- Closes the outer side of a small robot's rubber track and supports the outer ends of its two wheels. Must come off for a new belt.
- Measure x outboard from the robot's centre plane; y and z from the point midway between the axles, which lie at y ±27 (mm).
- Front wheel: journal 5.8 across. Rear wheel: fixed pin, 3 across. Both end at x 57.3; the wheels' hubs end at x 54.3.
- Frame: a hollow tower with its face at x 48.9 and a roof 1.6 thick. Two slots in it, 4.7 long and 2.4 high, are centred at z ±5.2. A central peg, 4 across, stands 2.2 proud.
- Belt: outer edge x 56; once it is stretched on, lug tips 18.1 above and below the axles on the straight runs. Door sills push these runs inward.
- Body: flat flank at x 41.
- One wheel may carry the whole robot, 3 N.
- 40,000 a year, for living rooms.

A cover that comes off for belt changes should need no screws, so it snaps on. Two hooks, 1.3 mm thick and about 10.4 mm long, pass through the tower's slots and catch by 0.8 mm. The strain on the way in is 1.5 × 1.3 × 0.8 / 10.4² = 1.4 per cent, which ABS takes for the few times that it happens.

Above each barb is a window of 5.2 × 2.4 mm. Steel passes through it to form the barb, so the injection mould needs no slide.

Sockets with 0.1 mm play round journal and pin carry the wheels' outer ends. A hollow post slips over the tower's peg and centres the cover.

Two shoes, 24 mm long, stand 17.4 mm above and below the axle line, 0.7 mm short of the lugs. They back the belt when a sill pushes it in. Their ends reach x 41 and rest on the body's flank, so a push on the cover goes into the body.

The model, in CadQuery:

```python
"""Side cover. z points outboard from the rim, which lies at the brief's x 56.4; x is the brief's y, toward the rear wheel, and y is its z."""

import math
import cadquery as cq

UP = (0, 0, 1)
DOWN = (0, 0, -1)
LEFT = (1, 0, 0)
SIDES = (1, -1)  # above and below the axle line
DRAFT = 0.75
ROOT = 0.6
PLAY = 0.1  # each side of a piece that is only located
LUG_PITCH = 9
LUGS_BETWEEN = 6
AXLE_Y = LUGS_BETWEEN * LUG_PITCH / 2
HUB_X, END_PLAY = (46.1, 54.3), 0.2
JOURNAL_D = 5.8
PIN_D = 3
COVER_X, COVER_R, COVER_EDGE, COVER_WALL = (56.4, 59.5), 18.8, 2.2, 2
WINDOW, WINDOW_AT, WINDOW_CORNER = (5.2, 2.4), 7.5, 0.5
SHOE, SHOE_R, SHOE_T, POST = (24, 2.4), 17.4, 1.3, (6.2, 4)  # slide shoes behind the belt's free runs, and the hollow post between them
HOOK_W, HOOK_T, BARB, LATCH_GAP = 4.4, 1.3, 0.8, 0.2
FRAME_T = 1.6
TOWER_X = 48.9
BODY_HALF = 41


def tan(a):
    return math.tan(math.radians(a))


def pin(at, way, d, length, draft=DRAFT):
    """A round boss or hole, d across at its start, that narrows along its way (widens, if draft is negative)."""
    return cq.Workplane(obj=cq.Solid.makeCone(d / 2, d / 2 - length * tan(draft), length, cq.Vector(*at), cq.Vector(*way)))


def pad(at, way, size, length, draft=DRAFT, corner=0):
    """The same with a rectangular section; size[0] lies along x."""
    section = cq.Sketch().rect(*size)
    if corner:
        section = section.vertices().fillet(corner)
    return cq.Workplane(cq.Plane(origin=at, xDir=LEFT, normal=way)).placeSketch(section).extrude(length, taper=draft)


CATCH_Z = TOWER_X - FRAME_T - LATCH_GAP - COVER_X[0]


def cover_windows():
    """The way of the steel that forms each hook's barb."""
    return [pad((0, s * WINDOW_AT, CATCH_Z), UP, [v - 0.2 for v in WINDOW], 16, -0.55, WINDOW_CORNER - 0.1) for s in SIDES]


high, back = COVER_X[1] - COVER_X[0], WINDOW_AT - WINDOW[1] / 2
inside = high - COVER_WALL

cover = (
    cq.Workplane("XY")
    .slot2D(2 * AXLE_Y + 2 * COVER_R, 2 * COVER_R)
    .extrude(high, taper=2)
    .faces(">Z")
    .edges()
    .fillet(COVER_EDGE)
)
cavity = (  # the inside
    cq.Workplane("XY")
    .slot2D(2 * AXLE_Y + 2 * (COVER_R - COVER_WALL), 2 * (COVER_R - COVER_WALL))
    .extrude(inside, taper=15)
    .faces(">Z")
    .edges()
    .fillet(ROOT)
)
cover = (
    cover.cut(cavity)
    .union(pad((0, 0, inside), DOWN, (2 * AXLE_Y, 1), inside))
    .union(pin((0, 0, inside), DOWN, POST[0], inside + COVER_X[0] - TOWER_X))
    .cut(pin((0, 0, inside), DOWN, POST[1], 10, -0.55))
)

mouth = HUB_X[1] + END_PLAY - COVER_X[0]
for y, d in ((-AXLE_Y, JOURNAL_D), (AXLE_Y, PIN_D)):  # sockets that carry the sprocket's journal and the idler's pin
    cover = (
        cover.union(pin((y, 0, inside), DOWN, d + 2.6, inside - mouth))
        .cut(pin((y, 0, inside), DOWN, d + 2 * PLAY, 5, -0.55))
        .cut(pin((y, 0, mouth), UP, d + 0.9, 0.5, 45))
    )

# the shoes carry the belt over a sill, and their ends are the cover's feet on the body's flank
shoe_length = inside + COVER_X[0] - BODY_HALF
shoes = (
    pad((0, 0, inside), DOWN, (SHOE[0], 2 * SHOE_R), shoe_length, 0.55, 3.5)
    .cut(pad((0, 0, inside), DOWN, (SHOE[0] - 2 * SHOE_T, 2 * (SHOE_R - SHOE_T)), shoe_length, -0.55, 3.5 - SHOE_T))
    .cut(pad((0, 0, inside), DOWN, (2 * SHOE[0], 2 * (SHOE_R - SHOE[1])), shoe_length, -0.55, SHOE_T))
)
cover = cover.union(shoes)

hook = (
    cq.Workplane("YZ")
    .polyline(
        [
            (back - HOOK_T, inside),
            (back - HOOK_T + 0.2, CATCH_Z - 2.2),
            (back, CATCH_Z - 2.2),
            (back + BARB + PLAY, CATCH_Z - 0.4),
            (back + BARB + PLAY, inside),
        ]
    )
    .close()
    .extrude(HOOK_W, both=True)
    .intersect(pad((0, back, inside), DOWN, (HOOK_W + 0.2, 10), 16, 0.55))
)
cover = cover.union(hook).union(hook.rotate((0, 0, 0), (0, 0, 1), 180))
for window in cover_windows():
    cover = cover.cut(window)

result = cover
```
